Six identical rails tie the left and right posts of a dryer cabinet, three at the front and three at the back. The posts are 30 mm square and stand 381 mm apart, face to face. Both ends of each rail are joined to them all round.

The top skin lies on the highest two and a drip pan on the lowest two, so their tops must be flat. A bracket with three breakers hangs under the rear top rail. The lowest two also lie on the castor pads. There a wheel can touch the floor up to 56.5 mm inboard of the post's axis. If an uneven floor leaves two wheels carrying the 215 kg, one wheel pushes up with 215 × 9.81 / 2 = 1,055 N.

Leaked deionised water may reach the rails. At 150 cabinets a year, plan for 900.

This is a plain strut, so it is sawn from the 30 × 30 × 3 tube that matches the posts' width. Square cuts at 381 mm butt against the posts without shaping, and the flat top carries pan and skin. 304 welds readily and needs no paint in a cabinet where water may leak.

The wheel's push bends the lowest rails most: 1,055 × 56.5 = 60 N m at most. With a section modulus of about 2,480 mm³ that is 24 MPa, even if the rail took all of it alone. The lightly loaded upper rails keep the same section, so one part serves all six places.

The only hole is a 3 mm vent in one wall at mid-length. Welding closes both ends against the posts, and without a vent the heated air inside would blow out through the last of the weld. At mid-length it is far from both welds. It faces down in the cabinet, so that leaked water doesn't drip in. Under the rear top rail the breaker bracket covers it, so that rail's ends are welded before the bracket goes on.

The model, in CadQuery:

```python
"""Cross rail, drawn standing on end along z. In the cabinet it lies level, with the vent's side (-Y here) down."""

import cadquery as cq

WIDTH = 457
SKIN_T = 8
TUBE, TUBE_WALL, TUBE_R, VENT_D = 30, 3, 4, 3
INNER_X = WIDTH / 2 - SKIN_T
POST_X = INNER_X - TUBE / 2
CROSS_LENGTH = 2 * POST_X - TUBE


def rounded_bar(side, r, length):
    return cq.Workplane("XY").rect(side, side).extrude(length).edges("|Z").fillet(r)


member = rounded_bar(TUBE, TUBE_R, CROSS_LENGTH).cut(
    rounded_bar(TUBE - 2 * TUBE_WALL, TUBE_R - TUBE_WALL, CROSS_LENGTH)
)

vent = (
    cq.Workplane("XZ", origin=(0, 0, CROSS_LENGTH / 2))
    .circle(VENT_D / 2)
    .extrude(TUBE)
)

result = member.cut(vent)
```
